- Rear cover of a walking robot's left shin, over the upper of two ankle drives. Guests see it and touch it.
- Datum: the knee axis; x outward, y back, z up.
- The shin frame has two M3 threads in its back, at x = ±10, y = 22, z = −189.
- The front cover ends at y = 6 and is 90 mm wide at z = −165. It offers one screw point at x = −36, z = −80.
- The upper drive is a barrel of 88 mm diameter about y = 0, z = −139. Its crank swings on the inner side, beyond x = −30, and reaches 60 mm from that axis. It points back, and swings 50° up and down with the foot's pitch. From its pin, 50 mm from the axis, a rod with an eye of 26 mm diameter runs down to the heel at x = −47.5.
- A like crank swings on the outer side, beyond x = 30, about z = −239.
- With the knee folded, the thigh needs the room behind a line from y = 16, z = −50 to y = 38, z = −108, and all above that behind it.
- 300 a year, in tools without slides.

This is a shell round moving parts, so the openings decide its shape. It is moulded in PC-ABS with a 2.5 mm wall and painted. The tool opens straight back, and every opening is cut in that direction or runs out to an edge.

The cover spans z = −198 to −48. Above about −110 its back is cut away for the folded thigh, and only the flanks run on. On the inner side everything beyond x = −28 and behind y = 18 is open for the upper crank. The lower outer corner is cut off for the other crank.

These openings leave a finger trap on each side, so the leg as drawn isn't safe to touch with its drives on: at the end of the swing the upper rod's eye passes about 1 mm from the flank's edge, and the lower rod's eye slides across the edge of the cut-off corner, less than 1 mm outside it, each with up to 1.6 kN. This cover can't cure that. A finger needs a gap of 25 mm (ISO 13854), which would put the inner flank's edge at y = 19 − 25 = −6, well into the front cover. Nor can a fixed wall go round the upper crank: at the top of its swing the rod's eye reaches back to y = 45 at z = −101, where the folded thigh needs all the room behind y = 35. So the lead engineer has to choose before the cover is made: either both cranks and their rods get guards of their own, which yield to the folding knee and reach out past the rods' screw heads at x = ±64, or the robot works only where guests can't reach its legs. Until then guests must be kept out of reach of the legs.

The inner opening leaves a narrow strip of flank that would be cut off from the back. A web at z = −189 joins the two; its draft thickens it from 1.7 mm at the parting to 2.5 mm at the back wall. Beside the opening it is 10 mm wide, and a hand that presses the strip's lower end inward with 50 N, 32 mm from the back wall, loads it to 37 MPa, where PC-ABS yields at about 50. At a width of 6 mm it would be 100 MPa. The web's inner end, at x = −18, still clears the frame's side at x = −16.

Two posts stand on the frame's threads, with pockets that sink the M3 heads. A third, at the parting, takes the screw into the front cover.

The model, in CadQuery:

```python
"""Left calf."""

import math
import cadquery as cq

WALL = 2.5
BUTT = 0.1
DRAFT = 1.5
SHIN_ROWS = [(-346, -25, 25, -28, 28, 4), (-310, -35, 34, -38, 35, 4.6), (-270, -43, 43, -47, 42, 5), (-235, -45, 45, -50.5, 44, 5.2), (-165, -45, 45, -51, 49, 5.2),
             (-125, -45, 45, -52, 49, 5.2), (-85, -43, 43, -53, 44, 3.8), (-50, -40, 40, -54, 36, 3), (-10, -31, 31, -57, 30, 2.7), (20, -25, 25, -59, 30, 2.8),
             (48, -20, 20, -50, 30, 3)]
SHIN_PARTING = 6
ANKLE_MOTORS = (-139, -239)


def section(z, x0, x1, y0, y1, n, parting, slope):
    """The outline at height z. Front and back half lean in from the parting by slope, the draft."""
    x, half, edges = (x0 + x1) / 2, (x1 - x0) / 2, []
    full = 0.5 ** (1 / n) - 0.5 ** 0.5
    quarter = [(1, 0), (1, 0.27 + 1.2 * full), (0.78 + 1.3 * full, 0.78 + 1.3 * full), (0.27 + 1.2 * full, 1)]
    for far in (y0, y1):
        lean = min(slope * abs(far - parting), 0.5 * half)
        p = [cq.Vector(x + (half - lean * v) * u, parting + (far - parting) * v, z)
             for u, v in quarter + [(-u, v) for u, v in quarter[::-1]]]
        # a cubic with control points p: side, shoulder, middle, shoulder, side
        points = [p[0], (p[1] + p[2] * 2 + p[3]) * 0.25, (p[3] + p[4]) * 0.5, (p[4] + p[5] * 2 + p[6]) * 0.25, p[7]]
        tangents = [(p[1] - p[0]) * 3, None, (p[4] - p[3]) * 1.5, None, (p[7] - p[6]) * 3]
        edges.append(cq.Edge.makeSpline(points, tangents=tangents, parameters=[0, 1, 2, 3, 4], scale=False))
    return cq.Wire.assembleEdges(edges)


def even(rows):
    """Rows at even steps, on curves that pass through the given ones and never overshoot them."""
    steps = [math.hypot(b[0] - a[0], 1.5 * max(abs(v - u) for u, v in zip(a[1:5], b[1:5]))) for a, b in zip(rows, rows[1:])]
    rates = [[(v - u) / h for u, v in zip(a, b)] for a, b, h in zip(rows, rows[1:], steps)]
    slopes = [rates[0], *([2 * p * q / (p + q) if p * q > 0 else 0 for p, q in zip(a, b)] for a, b in zip(rates, rates[1:])), rates[-1]]
    out, count = [], len(rows) * 3 // 2 + 1
    for i in range(count):
        s, k = i * sum(steps) / (count - 1), 0
        while k < len(steps) - 1 and s > steps[k]:
            s, k = s - steps[k], k + 1
        t, h = s / steps[k], steps[k]
        out.append([(1 + 2 * t) * (1 - t) ** 2 * a + t * (1 - t) ** 2 * h * p + t * t * (3 - 2 * t) * b + t * t * (t - 1) * h * q
                    for a, b, p, q in zip(rows[k], rows[k + 1], slopes[k], slopes[k + 1])])
    return out


def body(rows, wall=0, parting=0, draft=DRAFT):
    """A smooth solid through the rows, or with a wall the room inside it, which is open at both ends."""
    rows, wires = even(rows), []
    for k, row in enumerate(rows):
        a, b = rows[max(k - 1, 0)], rows[min(k + 1, len(rows) - 1)]
        steep = [min(math.hypot(1, (b[i] - a[i]) / (b[0] - a[0])), 4) for i in range(1, 5)]
        z = row[0] + bool(wall) * 0.3 * ((k == len(rows) - 1) - (k == 0))
        sides = [row[i + 1] + wall * steep[i] * (-1) ** i for i in range(4)]
        wires.append(section(z, *sides, row[5], parting, math.tan(math.radians(draft)) * max(steep[:2])))
    return cq.Workplane(obj=cq.Solid.makeLoft(wires))


def cutter(at, *points):
    """The room that a hole takes: (diameter, depth) from its mouth at "at" toward the back."""
    outline = [(0, 0), *((d / 2, depth) for d, depth in points), (0, points[-1][1])]
    return cq.Workplane("XY", origin=at).polyline(outline).close().revolve(360, (0, 0, 0), (0, 1, 0))


def along_x(corners, x0, x1):
    """An outline in y and z, extruded."""
    return cq.Workplane("YZ", origin=(x0, 0, 0)).polyline(corners).close().extrude(x1 - x0)


FAR = 260


def slope(length, angle=DRAFT):
    return length * math.tan(math.radians(angle))


def drafted(x0, x1, z0, z1, y0, y1, r=0, angle=0.6):
    """A rounded rectangle in x and z that widens from y0 to y1."""
    outlines = []
    for by in (0, slope(y1 - y0, angle)):
        outline = cq.Sketch().rect(x1 - x0 + 2 * by, z1 - z0 + 2 * by)
        outlines.append(outline.vertices().fillet(r).reset() if r else outline)
    near, far = outlines
    return (
        cq.Workplane("XZ", origin=((x0 + x1) / 2, y0, (z0 + z1) / 2))
        .placeSketch(near, far.moved(cq.Location((0, 0, y0 - y1))))
        .loft(ruled=True)
    )


def well(at, d=10):
    """A post that stands on a face at "at", and the pocket in it for the screw."""
    x, y, z = at
    post = cutter(at, (d, 0), (d + 2 * slope(140, 0.7), 140))
    pocket = cutter((x, y - 1, z), (3.3, 0), (3.4, 1 + WALL), (6.6, 1 + WALL), (6.6 + 2 * slope(170, 0.7), 170))
    return post, pocket


def kept(z0, z1, parting, seam):
    """What lies behind the parting between two heights."""
    return along_x([(parting + FAR, z0 - slope(FAR, 0.7)), (parting + seam, z0),
                    (parting + seam, z1), (parting + FAR, z1 + slope(FAR, 0.7))], -FAR, FAR)


SHIN_JOINS = [(-36, SHIN_PARTING, -80)]
CALF_POSTS = [(x, 22, sum(ANKLE_MOTORS) / 2) for x in (-10, 10)]


def calf():
    """Round the upper ankle module, open behind the knee and where the crank swings."""
    hollow = along_x([(10, -40), (14, -52), (36, -110), (170, -112), (170, 0), (10, 0)], -70, 70)
    crank = drafted(-70, -28, -230, -60, 18, 170)
    web = drafted(-50, -18, -189.8, -188.2, 0, 50, 0.5)
    corner = along_x([(14, -230), (14, -199), (40, -184), (170, -180), (170, -230)], 28, 70)
    wells = [well(at) for at in SHIN_JOINS + CALF_POSTS]

    room = body(SHIN_ROWS, WALL, SHIN_PARTING)
    for post, _ in wells:
        room = room.cut(post)
    room = room.cut(web)

    shell = body(SHIN_ROWS, 0, SHIN_PARTING).intersect(kept(-198, -48, SHIN_PARTING, BUTT)).cut(room)
    shell = shell.cut(hollow).cut(crank).cut(corner)
    for _, pocket in wells:
        shell = shell.cut(pocket)
    return shell


result = calf()
```
